A drone's satellite receiver stands on a short mast above one of its arm tubes. Your part joins the two.

Take the tube's axis as datum. The tube is 40 mm across, of 2 mm aluminium, and level. 43 mm of its length is free between a hinge and a body clamp. That clamp is split, and the tube's inner end is bare until the arm is laid into it. The mast is an 8 mm tube with an M8 × 1 thread 15 mm long at its foot. The foot stands 21 mm above the datum, and a 4 mm jam nut locks it from above. The receiver's lead comes down inside the mast and enters the arm through a 5 mm hole in the tube's top, fitted with a flanged bush 6.5 mm across and 1 mm high.

Allow for a 20 N knock on the receiver, 107 mm above the datum. The mast must be turned upright at assembly and then stay there. No more holes in the tube, please. 150 a year.

With no further holes allowed, the part grips by friction: a split ring that can be turned until the mast is upright and then pinched. The knock makes 2.1 N m round the tube, which an M3 screw across the slit is there to hold.

The ring is 14 mm wide, a third of the free length, with a 3 mm wall. Its lug and 2.5 mm slit point down, opposite the mast, so tightening doesn't disturb the thread. One half of the lug is tapped and the other drilled clear.

On top a boss rises to 31 mm above the tube's axis. The mast's foot at 21 mm thus has 10 mm of thread in it, and the jam nut still finds thread above. The tapped hole runs right through into the bore, which leaves room for the bush and a straight way for the lead.

It is milled from 6061, and fillets of 3.2 mm join lug and boss to the ring.

CAD program (OpenSCAD, mm):

```openscad
// Mast clamp. The tube's axis is z, and up, toward the mast, is -y.

$fn = 192;
eps = 0.01;

CLEAR_M3 = 3.4;
LEAD_IN = 0.5;
TUBE_D = 40;
MAST_D = 8;
RING_D = 46;
RING_W = 14;
RING_BOSS = 31;
LEG_D = 20;
TEE_WALL = 3;
TEE_LUG = 21.5;
TEE_LUG_W = 13;
TEE_SCREW = 17.5;
RING_FILLET = 3.2;
SLIT = 2.5;

function ring_screw(outside) = outside / 2 + TEE_SCREW - LEG_D / 2 - TEE_WALL;

// The chamfer at the mouth of a bore that runs from z = 0 downward.
module lead_in(d) {
    translate([0, 0, -2 * LEAD_IN])
        cylinder(h = 2 * LEAD_IN + eps, r1 = d / 2 - LEAD_IN, r2 = d / 2 + LEAD_IN + eps);
}

// The two mouths of a bore along z.
module both_ends(length) {
    for (turn = [0, 180])
        rotate([turn, 0, 0])
            translate([0, 0, length / 2])
                children();
}

module ring_outline(bore, outside, boss) {
    r = outside / 2;
    lug = r + TEE_LUG - LEG_D / 2 - TEE_WALL;
    difference() {
        offset(r = -RING_FILLET) offset(delta = RING_FILLET)
            union() {
                circle(r);
                translate([-TEE_LUG_W / 2, 0])
                    square([TEE_LUG_W, lug]);
                if (boss > 0)
                    translate([-RING_W / 2, -boss])
                        square([RING_W, boss]);
            }
        circle(bore / 2);
        translate([-SLIT / 2, 0])
            square([SLIT, outside]);
    }
}

// A slit collar about z, its lug toward +y, with an M3 pinch screw along x; boss: a block toward -y.
module split_ring(bore, outside, width, boss = 0) {
    difference() {
        linear_extrude(height = width, center = true)
            ring_outline(bore, outside, boss);
        both_ends(width)
            lead_in(bore);
        translate([0, ring_screw(outside), 0]) {
            rotate([0, 90, 0])
                cylinder(h = TEE_LUG_W, d = 3);
            rotate([0, -90, 0])
                cylinder(h = TEE_LUG_W, d = CLEAR_M3);
        }
    }
}

difference() {
    split_ring(TUBE_D, RING_D, RING_W, RING_BOSS);
    rotate([90, 0, 0])
        cylinder(h = RING_BOSS + eps, d = MAST_D);  // M8 x 1
}
```
